A small robot runs on two tracks of 77 equal links each. Distances across run from the track's middle.

- Pitch 8.8 mm. The hinge pins are 1.4 mm in diameter and 38.2 mm long, with a 2.8 mm knurl at one end, 1.48 mm in mean size, which must grip.
- Wheels: pairs of discs 2 mm thick, centred at ±9.5 mm and 38 mm across. The ground is 24 mm below the road wheels' axes.
- Sprocket: 17 teeth on each of two discs, also 2 mm thick and at ±9.5 mm. Teeth are 4.5 mm wide at the root and 4.5 mm deep.
- The track must not wander off its wheels in turns. The robot's side plate is 30 mm from the middle.
- Pull 39 N at a stall; up to 37 N under one wheel.
- Grit, no lubrication; single links must be replaceable.
- 308,000 a year.

At this number only moulding makes sense. Acetal runs dry on a steel pin. The mould parts in the plane of the pins, and a slide from each side cores their holes.

Strength is not the limit: 39 N over the four knuckles at one end is 39 / (14.6 x 1.8) = 1.5 MPa. The shape follows the wheels and teeth. Knuckles of 1.7 mm radius interleave with 0.2 mm gaps, and one pair lies under the discs, so the wheels roll on it. Two windows, 3 mm wide, let the teeth through to push on the knuckles.

Guide horns 4.8 mm high stand between the discs, 0.7 mm from them at the root. A cross bar, 3.3 mm below the pins, meets the ground, with ribs behind it.

The knuckles at one end have 1.45 mm holes that grip the knurl; those at the other have 1.6 mm holes that turn. The link is 40 mm wide.

CAD program (build123d, mm):

```python
"""Track link, drawn with its ground side up: x runs across from the track's middle, y from the pin under the bar to the next pin, z from the pins away from the wheels. Half a link is built and mirrored. The bar bridges the knuckles of the link before; sprocket teeth enter between the knuckles."""

import math
from build123d import *

SHEET = 2
ROAD_Z = 24
WHEEL_D = 38
POST_L = 17
LINK_PITCH, LINK_W = 8.8, 40
KNUCKLE_R, KNUCKLE_GAP = 1.7, 0.25
BAR_KNUCKLES = [(2.9, 6.6), (12.4, 16)]  # spans across, each side of the middle
PIN_KNUCKLES = [(0, 2.7), (6.8, 12.2), (16.2, 19.3)]
BAR_H = ROAD_Z - WHEEL_D / 2 - KNUCKLE_R
BAR_SECTION = [(0, 0), (2.9, 0), (2.2, BAR_H), (-0.5, BAR_H), (-1.2, 1.2)]
BAR_GROOVE, BAR_GROOVE_SKEW = (0.6, 0.3), 25  # a fine vee across the bar ahead of each rib but the outermost
LINK_WINDOW_X, LINK_WINDOW_W = (POST_L + SHEET) / 2, 3
LINK_WINDOW_Y = 1.8  # the window goes on up through the back of the bar, so a tooth bears on the knuckle alone
RIBS, RIB_W, RIB_H = [(2.7, 1.9), (6.4, 7.3), (11.7, 12.1), (15.2, 16.3)], 0.85, (2.6, 0.5)  # x at the bar and at the far end
HORN_X, HORN_H, HORN_ROOT, HORN_TIP = 6.9, 4.8, (1.8, 4.2), (1.1, 1.6)
PIN_D = 1.4
PIN_SEAT, PIN_RUN = 1.45, 1.6  # holes that grip the knurl, and holes that turn on the pin
PIN_HOLES = [((PIN_RUN - PIN_D) / 2, PIN_RUN), (LINK_PITCH, PIN_SEAT)]  # the running hole is set in by its play, so a taut track keeps its pitch
UP = (Align.CENTER, Align.CENTER, Align.MIN)


def polar(radius, degrees, centre=(0, 0)):
    return centre[0] + radius * math.cos(math.radians(degrees)), centre[1] + radius * math.sin(math.radians(degrees))


clear = KNUCKLE_R + KNUCKLE_GAP
web_end = LINK_PITCH - clear
with BuildPart() as link:
    with BuildSketch(Plane.YZ):  # bar
        Polygon(*BAR_SECTION, align=None)
    extrude(amount=BAR_KNUCKLES[-1][1])
    with Locations((0, clear, 0)):  # room for the knuckles of the link before
        Box(LINK_W, LINK_PITCH, 2 * clear, align=(Align.MIN, Align.MAX, Align.CENTER), mode=Mode.SUBTRACT)
    with Locations((0, LINK_PITCH / 2, 0)):  # web, with a wing at its edge
        Box(LINK_W / 2, web_end - clear, KNUCKLE_R, align=(Align.MIN, Align.CENTER, Align.MAX))
    for start, end in BAR_KNUCKLES:
        with BuildSketch(Plane.YZ.offset(start)):
            Polygon(*BAR_SECTION, align=None)
            Circle(KNUCKLE_R)
            Rectangle(clear, KNUCKLE_R, align=(Align.MIN, Align.MAX))
        extrude(amount=end - start)
    for start, end in PIN_KNUCKLES:  # necks of the far knuckles
        with Locations((start, web_end, 0)):
            Box(end - start, clear, KNUCKLE_R, align=(Align.MIN, Align.MIN, Align.MAX))
    with Locations((LINK_WINDOW_X, 0, clear)):  # window
        Box(LINK_WINDOW_W, LINK_PITCH, 2 * clear, align=(Align.CENTER, Align.MIN, Align.MAX), mode=Mode.SUBTRACT)
    with Locations((LINK_WINDOW_X, LINK_WINDOW_Y, 0)):
        Box(LINK_WINDOW_W, LINK_PITCH, BAR_H, align=(Align.CENTER, Align.MIN, Align.MIN), mode=Mode.SUBTRACT)
    for start, end in PIN_KNUCKLES:
        with Locations(Plane((start, LINK_PITCH, 0), x_dir=(0, 0, -1), z_dir=(1, 0, 0))):
            Cylinder(KNUCKLE_R, end - start, align=UP)
    for xs in RIBS:
        for x, y, height in zip(xs, (BAR_SECTION[2][0], web_end - KNUCKLE_GAP), RIB_H):
            with BuildSketch(Plane.XZ.offset(-y)):
                with Locations((x, 0)):
                    Rectangle(RIB_W, height, align=(Align.CENTER, Align.MIN))
        loft(ruled=True)
    for x, _ in RIBS[:-1]:
        with BuildSketch(Plane((x, BAR_SECTION[2][0], BAR_H), x_dir=(*polar(1, -BAR_GROOVE_SKEW), 0), z_dir=(*polar(1, 270 - BAR_GROOVE_SKEW), 0))):
            Polygon((-BAR_GROOVE[0], BAR_GROOVE[1]), (0, -BAR_GROOVE[1]), BAR_GROOVE, align=None)
        extrude(amount=LINK_PITCH / 2, both=True, mode=Mode.SUBTRACT)
    for z, size in ((KNUCKLE_R, HORN_ROOT), (KNUCKLE_R + HORN_H, HORN_TIP)):  # guide horn, between the wheel's discs
        with BuildSketch(Plane.XY.offset(-z)):
            with Locations((HORN_X, LINK_PITCH / 2)):
                Rectangle(*size)
    loft(ruled=True)
    for y, d in PIN_HOLES:
        with Locations((0, y, 0)):
            Cylinder(d / 2, LINK_W, rotation=(0, 90, 0), mode=Mode.SUBTRACT)
    mirror(about=Plane.YZ)

result = link.part
```
